- Trim ring on the outer face of a drone gimbal's pitch hub; it frames and holds the round cap that closes the hub.
- Datum: the hub's outer face, on the pitch axis.
- Hub: a recess 34.6 mm across and 1.35 mm deep. Behind it the bore is 33.6 mm, so only a narrow ledge is left.
- Cap: a disc 29.9 mm across and 0.8 mm thick, bonded on a 0.05 mm film and flush with the hub's face.
- Leads and a shaft end come almost up to the cap's inner face. Keep a circle of 24 mm open behind it.
- No load beyond handling. Seen from the side, it should show the company's orange. Outdoors.
- 2,000 a year.

It is a small round part that shows, so I turn it from 6061 tube and part it off. Tube saves drilling out the middle, and the alloy takes an orange anodised finish that matches on both sides.

The outside is 34.56 mm, which leaves 0.04 mm in the recess for adhesive. A small chamfer at the back leads it in. The ring fills the recess's 1.35 mm depth and ends flush with the hub.

The front is bored 30.2 mm across and 0.85 mm deep, for the cap with its film and 0.15 mm of play all round. Below that, a ledge 0.5 mm thick and 2.1 mm wide carries the cap. The ledge ends at a 26 mm bore, outside the circle that the leads need. About 2.2 mm of metal is left round the cap as the visible orange band.

CAD program (FreeCAD, mm):

```python
"""Hub ring. Frames the hub cap. Its origin is in its outer face."""

import FreeCAD as App
import Part
from FreeCAD import Vector

BOND = 0.04  # play of a bonded round seat
LEAD_IN = 0.3
FILM = 0.05  # a bonded cover's rebate is deeper by its adhesive film, which is left undrawn
HUB_SEAT_D = 34.6
HUB_SEAT = 1.35
HUB_CAP_D, HUB_CAP_T, HUB_RING_BORE = 30.2, 0.8, 26
HUB_REBATE = HUB_CAP_T + FILM


def section(points):
    """A half section to revolve about z, from (diameter, z) points."""
    corners = [Vector(d / 2, 0, z) for d, z in points]
    return Part.Face(Part.makePolygon(corners + corners[:1]))


outside = HUB_SEAT_D - BOND
ring = section([(HUB_CAP_D, 0), (outside, 0), (outside, LEAD_IN - HUB_SEAT), (outside - LEAD_IN, -HUB_SEAT), (HUB_RING_BORE, -HUB_SEAT),
                (HUB_RING_BORE, -HUB_REBATE), (HUB_CAP_D, -HUB_REBATE)]).revolve(Vector(0, 0, 0), Vector(0, 0, 1), 360)

result = ring
Part.show(result)
```
